Four of these in each quadcopter, 4,000 a year, join a rotor motor to the two-part plastic pod that encloses it. From the motor's axis, the 33 mm motor base has M3 threads 5 mm deep on two crossed diameters of 25 and 19 mm, each at 45° to the arm, and a 9 mm bearing bore that opens downward and is to stay uncovered; the pod offers three 7 mm bosses with 2.2 mm screws at 23 mm radius, at 60°, 180° and 300° from the direction of the frame. Full throttle pulls up with 20 N and twists with 0.32 N m.

A flat plate does this job, so it is laser-cut from 1.9 mm aluminium 6061-T6. Metal under the motor keeps the four M3 screws tight, where plastic would creep.

The middle is a 36 mm disc, just larger than the motor base. Three ears, 5.6 mm wide, reach out to the pod's bosses, which clamp them from above and below. Each ear takes a third of the thrust, 6.7 N, about 5 mm beyond the disc: 33 N mm on a section modulus of 3.4 mm³, or 10 MPa. Fillets of 2 mm soften the corners where the ears start. The torque puts only 0.32 / 0.023 / 3 = 4.6 N sideways on each ear.

A 10 mm centre hole leaves the bearing bore open. The motor holes are 3.4 mm and the pod holes 2.5 mm, so all seven screws pass freely.

The model, in build123d:

```python
"""Motor seat."""

import math
from build123d import *

M3_CLEAR = 3.4
FLOOR_T = 1.9
POD_BOSS_R = 23
POD_BOSS_ANGLES = (60, 180, 300)
POD_CLEAR_D = 2.5
SEAT_D, SEAT_T, SEAT_EAR_W, SEAT_HOLE_D = 36, FLOOR_T, 5.6, 10
MOTOR_CROSS = (25, 19)  # the standard cross of four M3 holes under a 28-size stator


def polar(r, angle, centre=(0, 0)):
    return centre[0] + r * math.cos(math.radians(angle)), centre[1] + r * math.sin(math.radians(angle))


POD_BOSSES = [polar(POD_BOSS_R, angle) for angle in POD_BOSS_ANGLES]
MOTOR_SCREWS = [polar(MOTOR_CROSS[k % 2] / 2, 45 + 90 * k) for k in range(4)]

with BuildPart() as seat:
    with BuildSketch() as outline:
        Circle(SEAT_D / 2)
        with PolarLocations(POD_BOSS_R / 2, len(POD_BOSS_ANGLES), POD_BOSS_ANGLES[0]):
            SlotCenterToCenter(POD_BOSS_R, SEAT_EAR_W)
        fillet(outline.vertices().filter_by(lambda v: abs(Vector(v).length - SEAT_D / 2) < 0.01 and abs(v.Y) > 1), 2)
    extrude(amount=SEAT_T)
    Hole(SEAT_HOLE_D / 2)
    for d, places in ((M3_CLEAR, MOTOR_SCREWS), (POD_CLEAR_D, POD_BOSSES)):
        with Locations(*places):
            Hole(d / 2)

result = seat.part
```
